The pump of a pool robot blows about 16 m³/h straight up through a round outlet. We need the grille over it. The owner must be able to take it off by hand, to clear the impeller, and put it back.

Heights count from the rim of the pump's duct, on which the grille stands; the rim is 63 mm inside and 68 outside. Round it the deck has a collar with a 67.6 mm bore, whose lower edge is at 3 mm and whose top is at 25. At the collar's foot a key stands inward to a radius of 32.3, 1.7 wide and 5 high.

The jet lifts the grille with about 3.4 N, and its swirl turns it with about 0.05 N m. Six mouldings stack up between rim and collar, so the heights vary by some tenths. Chlorinated water, sun; 20,000 a year.

Snapping in and out by hand for years asks for a tough plastic that bends, so it is moulded PP, in a grade stabilised against sunlight, as plain PP turns brittle in the sun.

A ring 25 mm high stands on the duct. Slits cut three spring arms into it, 16 mm long and 1.8 thick. Each has a barb that overlaps the collar by 0.7 mm. Bending by that much strains an arm by about 1.5 × 1.8 × 0.7 / 14² = 1 percent, which PP bears again and again.

The barbs' backs are 35° ramps. They catch even if the duct stands a little high, and they let the grille come off with a firm pull, estimated at 20 N. The barbs' crests end 0.8 mm below the collar's edge.

Friction at the barbs won't hold the swirl, so the key stands in one of the slits, which are 2.6 mm wide at the foot. Fourteen curved vanes outside a middle ring and seven inside it, 3 mm deep, cover the opening.

The owner pulls by an upright grip right across the middle ring, 2.5 mm thick at its foot and standing 15 mm above the vanes. Without it there would be nothing to hold: the vanes end flush with the collar's top, and the widest gaps between them pass only about 9 mm, which is too narrow for a finger. With a friction of 0.3 between wet fingers and plastic, the pull of 20 N takes a pinch of 20 / (2 × 0.3) = 33 N, which a grown-up's hand can give.

The part in CadQuery (millimetres):

```python
"""Outlet grille. It stands on the cowl, which is the pump's duct. Three barbs, each on a spring arm of its ring, snap under the deck's collar.
Their backs are ramps, which catch on a cowl that stands high, and let the grille be pulled off by its grip, to clear the impeller."""

from math import cos, degrees, radians, sin, tan
import cadquery as cq

DRAFT = 0.6
WALL = 3
OUTLET_R = 33.5
OUTLET_TOP = 275
VANES = 14
BARB_Z, BARB_LAND, BARB_RAKE, BARB_ANGLES, BARB_SPAN, ARM_L = 1.7, 0.5, 35, (30, 150, 270), 14, 16
SLIT_TURN = 2.5
SLIT_DRAFT = 3
GRIP_T, GRIP_H = 2.5, 15  # its height is over the vanes
COWL_TOP = 250
SIDES = (-1, 1)


def slope(height, angle):
    return height * tan(radians(angle))


def polar(radius, angle):
    return radius * cos(radians(angle)), radius * sin(radians(angle))


def turned(*corners, span=360):
    """A round piece, from half of its section: (radius, z)."""
    return cq.Workplane("XZ").polyline(corners).close().revolve(span, (0, 0, 0), (0, 1, 0))


def about_z(piece, angle):
    return piece.rotate((0, 0, 0), (0, 0, 1), angle)


top, ring, crest = OUTLET_TOP - COWL_TOP, 18.5, BARB_Z + BARB_LAND


def vane(line, z, half):
    a, b = [[polar(r, turn + side * degrees(half / r)) for r, turn in line[::side]] for side in SIDES]
    return (
        cq.Workplane("XY", origin=(0, 0, z))
        .moveTo(*a[0])
        .threePointArc(a[1], a[2])
        .lineTo(*b[0])
        .threePointArc(b[1], b[2])
        .close()
        .val()
    )


grille = turned(
    (OUTLET_R - 1.7, 0),
    (OUTLET_R + 0.1, 0),
    (OUTLET_R + 0.1, BARB_Z),
    (OUTLET_R - 0.2, top),
    (OUTLET_R - 1.85, top),
    (OUTLET_R - 2, top - WALL),
)

barb = turned(
    (OUTLET_R - 1, 0),
    (OUTLET_R + 0.1, 0),
    (OUTLET_R + 1, BARB_Z),
    (OUTLET_R + 1, crest),
    (OUTLET_R - 1, crest + slope(2, BARB_RAKE)),
    span=BARB_SPAN,
)
for angle in BARB_ANGLES:
    grille = grille.union(about_z(barb, angle))

slit = cq.Workplane("XY").moveTo(OUTLET_R - 1.15, 0).rect(4.7, 2.6).extrude(ARM_L, taper=SLIT_DRAFT)
for angle in BARB_ANGLES:
    for turn in (-SLIT_TURN, BARB_SPAN + SLIT_TURN):
        grille = grille.cut(about_z(slit, angle + turn))

grille = grille.union(turned((ring - 0.7, top - WALL), (ring + 0.7, top - WALL), (ring + 0.6, top), (ring - 0.6, top)))
grille = grille.union(turned((0, top - WALL), (3.5, top - WALL), (3.5 - slope(WALL, 2), top), (0, top)))

for count, line in ((VANES, [(ring, 0), (26, -7), (OUTLET_R - 1, -18)]), (VANES // 2, [(3, 35), (11, 15), (ring, 0)])):
    blade = cq.Workplane(obj=cq.Solid.makeLoft([vane(line, top - WALL, 0.9), vane(line, top, 0.75)]))
    for k in range(count):
        grille = grille.union(about_z(blade, k * 360 / count))

# the grip; along X it would leave thin slots beside an inner vane
grip = cq.Workplane("XY", origin=(0, 0, top - WALL)).rect(GRIP_T, 2 * ring).extrude(WALL + GRIP_H, taper=DRAFT)

result = grille.union(grip)
```
